Design the lever that holds a cash drawer's latch shut. Datum: its pivot axis and underside; x right, y back, z up, in mm.
- It turns on a 6 mm stud, with 2.53 of height under the stud's head.
- It blocks a tooth whose flat face, at y -24, ends at x 1.1 and pushes back with 95 N. Bite: at least 1.9.
- A solenoid's 3 mm pin at (17.5, -24) pulls it clear, moving 4 mm to the right and 22 degrees backwards.
- A spring hooks to a post with a 2.2 tail at (14, 3) and pulls it into engagement.
- A key can free it too, without dragging the solenoid. The key turns a rod at x -7.4, z 12.5; a 4 mm finger on the rod, at about y -36, swings from upright, its end at z 28, over to the right.
- Other parts pass in front of y -41.
- 550,000 openings, greased. 50,000 a year.

The nose rubs off a loaded tooth half a million times, so the surface must be hard, while the piece also needs a bend. It is stamped and bent in soft DC01, 2.28 mm thick, then case-hardened 0.3 mm deep to 56 HRC and zinc-plated.

The nose bites 2.2 mm and stands 0.1 mm short of the tooth. Freeing it takes 2.2 mm at a 24 mm radius, about 5 degrees. The solenoid's 4 mm acts on a 29 mm arm and gives nearly 8.

Its pin works in a window 10 mm long. The pin bears on one end, so it pulls at once, and the other end leaves 7 mm of free run. The key can therefore swing the lever and leave the plunger where it is.

For the key, an ear 10 mm wide is folded up to z 28.5, in the finger's way. The 6.3 mm pivot hole has play enough to run as hardened, without grinding.

The part in CadQuery (millimetres):

```python
"""Pawl."""

import cadquery as cq

T_LEVER = 2.28
T_STRIKER = 2.28
OVERTRAVEL = 1.5
SLAM = OVERTRAVEL + 2  # how far a slammed drawer can run in past its shut position
DRAWER_REAR = 287
SHELF_Z = 30.5
SHELF_Y = DRAWER_REAR + T_STRIKER + SLAM
PAD_H = 3
LEVER_Z = SHELF_Z + PAD_H
PIVOT_PLAY = 0.3
CATCH_AT = (-10.5, DRAWER_REAR + 23)
CATCH_R = 19
ENGAGE = 2.2
NOSE_PLAY = 0.1
PAWL_L = 24
EAR_X, EAR_Y, EAR_W, EAR_TOP = 9.5, SHELF_Y + 1.5, 10, 62
PAWL_AT = (CATCH_AT[0] + CATCH_R - ENGAGE / 2, CATCH_AT[1] + PAWL_L)
PAWL_POST = (14, 3)
PAWL_PIN = (17.5, -PAWL_L)
PAWL_WINDOW = (10, 5.6)
STUD_D = 6
POST_TAIL = 2.2
HOLE_PLAY = 0.2
PIN_D = 3
SOLENOID_TURN = 22

ear_x, ear_y, back = EAR_X - PAWL_AT[0] + T_LEVER / 2, EAR_Y - PAWL_AT[1], PAWL_PIN[0] + 5
root, nose, edge = ear_x + 1.6 * T_LEVER, NOSE_PLAY - PAWL_L, PAWL_POST[0] + 4.5

outline = [
    (-ENGAGE / 2, nose), (root, nose), (root, ear_y), (root + 6, ear_y), (back, -PAWL_L - 4), (back, 4 - PAWL_L), (edge, -10), (edge, 7.5),
    (-2, 7), (-7, 3), (-7, -3), (-ENGAGE / 2, -11),
]
pawl = (
    cq.Workplane("XY")
    .polyline(outline)
    .close()
    .extrude(T_LEVER)
    .edges("|Z")
    .filter(lambda e: e.Center().x > root + 1 or e.Center().y > 1 - PAWL_L)
    .fillet(3)
    .faces(">Z")
    .workplane(origin=(0, 0, 0))
    .hole(STUD_D + PIVOT_PLAY)
    .pushPoints([PAWL_POST])
    .hole(POST_TAIL + HOLE_PLAY)
)

# lost motion, so that the key leaves the plunger alone
window = (
    cq.Workplane("XY")
    .transformed(offset=(*PAWL_PIN, 0), rotate=(0, 0, SOLENOID_TURN))
    .center((PIN_D - PAWL_WINDOW[0]) / 2, -0.7)
    .rect(*PAWL_WINDOW)
    .extrude(T_LEVER)
    .edges("|Z")
    .fillet(1.2)
)

# the ear is bent up from the plate, with an inside radius of one thickness
ear_left, ear_top = ear_x - T_LEVER / 2, EAR_TOP - LEVER_Z
ear = (
    cq.Workplane("XZ", origin=(0, ear_y, 0))
    .moveTo(root + 1, 0)
    .lineTo(ear_left + 2 * T_LEVER, 0)
    .tangentArcPoint((ear_left, 2 * T_LEVER), relative=False)
    .lineTo(ear_left, ear_top)
    .lineTo(ear_left + T_LEVER, ear_top)
    .lineTo(ear_left + T_LEVER, 2 * T_LEVER)
    .tangentArcPoint((ear_left + 2 * T_LEVER, T_LEVER), relative=False)
    .lineTo(root + 1, T_LEVER)
    .close()
    .extrude(-EAR_W)
    .faces(">Z")
    .edges("|X")
    .fillet(2)
)

result = pawl.cut(window).union(ear)
```
